The front flange carries a small servo motor in a robot wrist and holds the shaft's fixed bearing; 10,000 are needed a year. Measured from the mounting face, the wrist offers a 38 H7 bore 12 mm deep, four M5 threads on a 70 mm circle, a 44 x 2 mm O-ring on its flat face and a pocket 62 mm square, while the stator housing, 59 mm square with a 53 mm bore, meets the flange 6 mm behind the face and takes four M3 screws on a 60 mm circle, each 15° from an M5. The bearing, 32 mm across, lies from 0.4 mm in front of the face to 8.6 mm behind it, with a 30 x 7 mm shaft seal ahead of it and a plate on three M2.5 screws (40 mm circle) behind; it brings 690 N radially and 160 N either way along the shaft, with gear oil in front.

Ten thousand a year pays for a die, so the flange is cast in A380 and only its working faces are turned.

- The 38 h7 pilot is 4.5 mm long. Beyond it the boss drops to 37.5 mm, so that it enters easily, and ends 10 mm out.
- Between the seats of seal and bearing stands a lip 2.3 mm thick with a 24 mm hole. It takes the forward thrust.
- The bearing seat ends 8.45 mm behind the face, so a bearing of the full 9 mm width stands 0.15 mm proud and the plate presses on it. A 6002 may be 0.12 mm narrower, and with the rear face at 8.5 mm it would lie 0.02 mm below it, where the plate leaves it loose; here even the narrowest stands 0.03 mm proud. The seat's floor and the rear face are turned in one clamping, and the 8.85 mm between them is held within 0.02 mm.
- A groove 1.5 mm deep squeezes the 2 mm O-ring by a quarter.
- The spigot is 53.03 mm, 0.03 tight in the housing, which centres the shaft without play.
- Pockets cored from the rear save metal and leave 2.5 mm under the groove. Bosses between them take the M2.5 threads.
- The M3 heads sink 3.2 mm, below the mounting face.

The part in CadQuery (millimetres):

```python
"""Front flange."""

import math
import cadquery as cq

CENTRING = 0.01  # comes off the h7 pilot, which centres the flange in the wrist
SPIGOT_GRIP = 0.03  # the spigot is tapped into the stator housing, and so centres the shaft without play
LEAD_IN = 0.5
EDGE = 0.3
FINE_EDGE = 0.2  # at the O-ring's groove, and beside narrow lands
FRAME = 60
FLANGE_T = 6
FLANGE_ACROSS_CORNERS = 80
FLANGE_CORNER_R = 2
FLANGE_DRAFT = 1.5
MOUNT_PCD, MOUNT_HOLE = 70, 5.8  # for M5
PILOT_D, PILOT_H = 38, 4.5  # h7, for the 38 H7 bore of the wrist
BOSS_D, BOSS_H = 37.5, 10
O_GROOVE_ID, O_GROOVE_OD, O_GROOVE_DEPTH = 44, 50, 1.5  # for the arm's O-ring, 2 mm cord
SEAL_OD = 30
SEAL_SEAT = 7.3
FLANGE_LIP_D = 24
FRONT_BEARING = (15, 32, 9, 20.4)  # 6002: bore, outside, width, inner ring
HUB_BACK = -8.45  # rear face of spigot and hub; its distance from the bearing seat's floor is held within 0.02
BEARING_NIP = 0.15  # a bearing of full width stands proud by this, so that the retainer presses even one that is 0.12 narrower
FRONT_SPIGOT_D = 53
FLANGE_POCKET_R, FLANGE_POCKET_FLOOR = (18.8, 24.4), -4  # cored out
FLANGE_BOSS_D = 7.6
RETAINER_PCD, RETAINER_ANGLES = 40, (90, 210, 330)
TIE_PCD, TIE_ANGLES = 60, (60, 150, 240, 330)
M3_CLEAR = 3.4
M3_HEAD_BORE = 6
M3_HEAD_SINK = 3.2
M25_CORE = 2.05
RETAINER_THREAD, RETAINER_DRILL = 5.2, 6  # depths
STOCK = 0.4  # on cast faces that are machined
CORE_DRAFT, CAST_R = 3, 0.6
BEARING_BACK = HUB_BACK - BEARING_NIP
BEARING_FRONT = BEARING_BACK + FRONT_BEARING[2]
SEAL_BACK = BOSS_H - SEAL_SEAT


def tan(degrees):
    return math.tan(math.radians(degrees))


def polar(radius, degrees):
    return radius * math.cos(math.radians(degrees)), radius * math.sin(math.radians(degrees))


def circle_of(pcd, angles):
    return [polar(pcd / 2, a) for a in angles]


def turned(corners):
    """A half section revolved about z: corners are (diameter, z)."""
    return cq.Workplane("XZ").polyline([(d / 2, z) for d, z in corners]).close().revolve(360, (0, 0), (0, 1))


def tapped_hole(size, core, thread, drilled):
    """A blind tapped hole up from z = 0, with the drill's point."""
    return turned([(0, 0), (size, 0), (size, thread), (core, thread), (core, drilled), (0, drilled + core / 2 / tan(70))])


def flange_outline():
    return (
        cq.Sketch()
        .rect(FRAME, FRAME)
        .circle(FLANGE_ACROSS_CORNERS / 2, mode="i")
        .vertices()
        .fillet(FLANGE_CORNER_R)
    )


def pocket_outline(z, inset):
    """One pocket between the bosses of the retainer's screws, drawn in by inset all round."""
    inner, outer = FLANGE_POCKET_R
    face = (
        cq.Sketch()
        .circle(outer - inset)
        .circle(inner + inset, mode="s")
        .push(circle_of(inner + outer, RETAINER_ANGLES))
        .circle(FLANGE_BOSS_D / 2 + inset, mode="s")
        .reset()
        .faces("<X")
        .val()
    )
    rounded = face.fillet2D(2 * CAST_R - inset, face.Vertices())
    return rounded.outerWire().translate(cq.Vector(0, 0, z))


def cored_pocket(mouth, floor):
    """What the die's core leaves hollow between two bosses: drafted, and rounded in every corner."""
    lean = (floor - mouth) * tan(CORE_DRAFT)
    core = cq.Solid.makeLoft([pocket_outline(mouth, 0), pocket_outline(floor, lean)], True)
    return cq.Workplane(obj=core).faces(">Z").edges().fillet(CAST_R)


spigot, seat = FRONT_SPIGOT_D + SPIGOT_GRIP, FRONT_BEARING[1]

plate = (
    cq.Workplane("XY", origin=(0, 0, -FLANGE_T))
    .placeSketch(flange_outline())
    .extrude(FLANGE_T, taper=FLANGE_DRAFT)
    .faces("<Z or >Z")
    .edges()
    .chamfer(EDGE)
)

# spigot, pilot and boss
hub = turned([
    (0, HUB_BACK), (spigot - 2 * LEAD_IN, HUB_BACK), (spigot, HUB_BACK + LEAD_IN), (spigot, -FLANGE_T),
    (PILOT_D - CENTRING, -FLANGE_T), (PILOT_D - CENTRING, PILOT_H), (BOSS_D, PILOT_H + LEAD_IN),
    (BOSS_D, BOSS_H - LEAD_IN), (BOSS_D - 2 * LEAD_IN, BOSS_H), (0, BOSS_H),
])

o_groove = turned([
    (O_GROOVE_ID - 2 * FINE_EDGE, 0), (O_GROOVE_ID, -FINE_EDGE), (O_GROOVE_ID, -O_GROOVE_DEPTH),
    (O_GROOVE_OD, -O_GROOVE_DEPTH), (O_GROOVE_OD, -FINE_EDGE), (O_GROOVE_OD + 2 * FINE_EDGE, 0),
])

# seats of bearing and seal
seats = turned([
    (0, HUB_BACK), (seat + 2 * LEAD_IN, HUB_BACK), (seat, HUB_BACK + LEAD_IN), (seat, BEARING_FRONT),
    (FLANGE_LIP_D, BEARING_FRONT), (FLANGE_LIP_D, SEAL_BACK), (SEAL_OD, SEAL_BACK),
    (SEAL_OD, BOSS_H - 2 * LEAD_IN), (SEAL_OD + 2 * EDGE, BOSS_H), (0, BOSS_H),
])

flange = plate.union(hub).cut(o_groove).cut(seats)

pocket = cored_pocket(HUB_BACK - STOCK, FLANGE_POCKET_FLOOR)
for angle in (0, 120, 240):
    flange = flange.cut(pocket.rotate((0, 0, 0), (0, 0, 1), angle))

flange = (
    flange.copyWorkplane(cq.Workplane("XY"))
    .polarArray(MOUNT_PCD / 2, 45, 360, 4)
    .cskHole(MOUNT_HOLE, MOUNT_HOLE + 2 * EDGE, 90)
    .pushPoints(circle_of(TIE_PCD, TIE_ANGLES))
    .cboreHole(M3_CLEAR, M3_HEAD_BORE, M3_HEAD_SINK)
    .pushPoints(circle_of(TIE_PCD, TIE_ANGLES))
    .cskHole(M3_HEAD_BORE, M3_HEAD_BORE + 2 * FINE_EDGE, 90, M3_HEAD_SINK)
)

retainer_hole = tapped_hole(2.5, M25_CORE, RETAINER_THREAD, RETAINER_DRILL)
for x, y in circle_of(RETAINER_PCD, RETAINER_ANGLES):
    flange = flange.cut(retainer_hole.translate((x, y, HUB_BACK)))

result = flange
```
